All supplies enter a painting robot through one removable panel on its pedestal.

From the panel's centre:
- Pedestal: opening 150 mm square, gasketed rim, M5 threads at the corners and side middles of a 170 mm square.
- Outside: a main connector (cut-out 113 × 35 mm, four M4 at 130 × 32 mm), an air inlet and a relief valve (M14×1.5 each), and a signal socket (M16×1.5).
- Inside: an outlet valve (M20×1.5), a pressure switch (M5), a circuit board 48 × 52 mm (four M3 at 39 × 43 mm), and two battery cells side by side, 52 × 50 mm, under a strap (two M4, 73 mm apart).
- The signal circuit (its socket, the pressure switch and a flow switch in the outlet valve) is intrinsically safe: its terminals and leads stay at least 50 mm from those of the main connector, the board and the cells.
- Panel and connector must be reliably earthed.
- Everything comes out with the panel, for changing cells.
- Solvent and wash water outside; 200 a year.

This panel needs little but holes, so it is a flat laser-cut plate: 190 mm square, to cover the rim. I make it 5 mm thick and tap every fitting's hole in it. Nothing then needs a nut behind, and even the ports of 1.5 mm pitch get about three turns of thread. The threads are drilled and tapped in a jig. They all go through to the wet side, and a bare thread leaks, so screws and metal fittings are set with anaerobic thread sealant. The strap's two screws come out at every change of cells, and go back with fresh sealant. The signal socket and the pressure switch are of polyamide, on which it doesn't cure reliably: each gets a flat FKM ring under its collar instead. The earth screw stays dry, for its contact: once it is tight, the outer end of its hole is closed with polysulphide sealant, which withstands solvent and, unlike the anaerobic one, cures in open air.

The layout follows the safety distance. The main connector sits at the top, 46 mm above centre. Board and cells share the middle. The air fittings, the pressure switch and the signal socket stand in one row 56 mm below centre, which puts the socket's centre 84 mm under the connector's cut-out. The board's nearest plug, 12 mm beside the board's middle, is 67 mm from the outlet valve's centre. The cells' lower ends are only 29 mm above the row, so the cells must lie with their leads at the upper ends, 79 mm above it. All of it stays inside the 150 mm opening, so the loaded panel passes through.

Mild steel S235 is cheap and taps well. It is zinc plated and left unpainted, because the connector and an M5 earth screw in the lower row need metal contact. Tumbling breaks the edges first.

The model, in CadQuery:

```python
"""Connector panel."""

import cadquery as cq

CLEARANCE = {3: 3.4, 4: 4.5, 5: 5.5, 6: 6.6, 8: 9, 10: 11, 12: 13.5, 16: 18}


def corners(x, y, at=(0, 0)):
    return tuple((at[0] + a * x, at[1] + b * y) for a, b in ((1, 1), (-1, 1), (-1, -1), (1, -1)))


PANEL = 190
PANEL_SHEET = 5
PANEL_SPOTS = (*corners(85, 85), (85, 0), (-85, 0), (0, 85), (0, -85))
CONNECTOR_AT = (0, 46)
CONNECTOR_CUT = (113, 35)
PURGE_AT, RELIEF_AT, EARTH_AT, OUTLET_AT, SWITCH_AT, INTERLOCK_AT = ((x, -56) for x in (-64, -39, -20, 5, 36, 62))
AIR_PORT = 14
OUTLET_PORT = 20
INTERLOCK_PORT = 16
BOARD_AT = (-47, -2)
BOARD_SPOTS = corners(19.5, 21.5)
CELL_D = 26
CELLS_AT = (28, -2)
CLAMP_SPOTS = tuple((way * (CELL_D + 10.5), 0) for way in (1, -1))
# Every tap goes through to the wet side, and is sealed when its screw or fitting is set
PANEL_HOLES = {
    "mount": (PANEL_SPOTS, CLEARANCE[5]),
    "connector": (corners(65, 16, CONNECTOR_AT), 4),
    "inlet and relief": ((PURGE_AT, RELIEF_AT), AIR_PORT),
    "outlet": ((OUTLET_AT,), OUTLET_PORT),
    "switch": ((SWITCH_AT,), 5),
    "interlock": ((INTERLOCK_AT,), INTERLOCK_PORT),
    "earth": ((EARTH_AT,), 5),
    "spacers": (corners(*BOARD_SPOTS[0], BOARD_AT), 3),
    "clamp": (tuple((CELLS_AT[0] + x, CELLS_AT[1]) for x, _ in CLAMP_SPOTS), 4)}


def rounded(width, height, radius, at=(0, 0)):
    return (
        cq.Workplane("XY")
        .center(*at)
        .rect(width, height)
        .extrude(PANEL_SHEET)
        .edges("|Z")
        .fillet(radius)
    )


panel = rounded(PANEL, PANEL, 8).cut(rounded(*CONNECTOR_CUT, 2, CONNECTOR_AT))
for spots, d in PANEL_HOLES.values():
    panel = panel.cut(cq.Workplane("XY").pushPoints(spots).circle(d / 2).extrude(PANEL_SHEET))

result = panel
```
